Design the end piece that joins a drone's sloping leg to the ground and to the rod that ties it to the next leg.

Measure from the ground under the middle of the foot.
- A stick-on rubber pad, 18 mm across and 2 mm thick, lies underneath.
- The leg is a carbon tube, 18 mm outside and 14 mm inside. Its axis passes 14 mm above the datum and leans 21° from vertical toward the aircraft. The tube's lower end is 19 mm up that axis.
- A 6 mm carbon rod runs fore and aft, 17 mm up and 1 mm toward the aircraft. It ends 9 mm beyond the foot's middle.

A hard landing pushes up with 250 N. Expect wet grass, gravel and sunlight. 160 a year.

The piece has to turn a vertical stand into a 21° slope and let a rod cross it. Printing it in tough resin makes the bend, plug and cross hole in one go, with no tool for 160 pieces. Paint keeps sunlight off the resin.

The body is a 19 mm round, slightly larger than both the tube and the pad, swept round a 16 mm bend. A 13.8 mm plug runs 20 mm up into the leg, with 0.1 mm of glue gap all round. The 250 N acts 6.8 mm from the plug's root, so bending there is 1.7 N m, or about 7 MPa. The hole for the rod is 6.2 mm, again for glue, and leaves more than 5 mm of resin on either side.

The part in FreeCAD (millimetres):

```python
"""Foot. The origin is on top of the pad, 2 mm above the ground; the aircraft lies toward -X."""

import FreeCAD as App
import Part
from FreeCAD import Vector
import math

LEG_LEAN = 21
KNEE_Z = 14
LEG_D = 18
LEG_WALL = 2
FOOT_D = 19
FOOT_NECK = 19
PAD_H = 2
TIE_D = 6
TIE_Z = 17
KNEE_R = 16
Y = Vector(0, 1, 0)


def sind(angle):
    return math.sin(math.radians(angle))


def cosd(angle):
    return math.cos(math.radians(angle))


LEG_WAY = Vector(-sind(LEG_LEAN), 0, cosd(LEG_LEAN))

knee = Vector(0, 0, KNEE_Z - PAD_H)

# The bend starts and ends this far from the knee point
setback = KNEE_R * math.tan(math.radians(LEG_LEAN / 2))
bend_start = knee - Vector(0, 0, setback)
bend_center = bend_start - Vector(KNEE_R, 0, 0)

ankle = Part.makeCylinder(FOOT_D / 2, bend_start.z)
disc = Part.Face(Part.Wire(Part.makeCircle(FOOT_D / 2, bend_start)))
bend = disc.revolve(bend_center, -Y, LEG_LEAN)
neck = Part.makeCylinder(FOOT_D / 2, FOOT_NECK - setback, bend_start)
neck = neck.rotated(bend_center, -Y, LEG_LEAN)

# Plug for the leg tube, with a tapered tip
plug = LEG_D / 2 - LEG_WALL - 0.1
neck_end = knee + LEG_WAY * FOOT_NECK
plug_body = Part.makeCylinder(plug, 19, neck_end, LEG_WAY)
plug_tip = Part.makeCone(plug, plug - 1, 1, neck_end + LEG_WAY * 19, LEG_WAY)

part = ankle.multiFuse([bend, neck, plug_body, plug_tip]).removeSplitter()

tie_hole = Part.makeCylinder((TIE_D + 0.2) / 2, 2 * FOOT_D, Vector(-1, -FOOT_D, TIE_Z - PAD_H), Y)
result = part.cut(tie_hole)
Part.show(result)
```
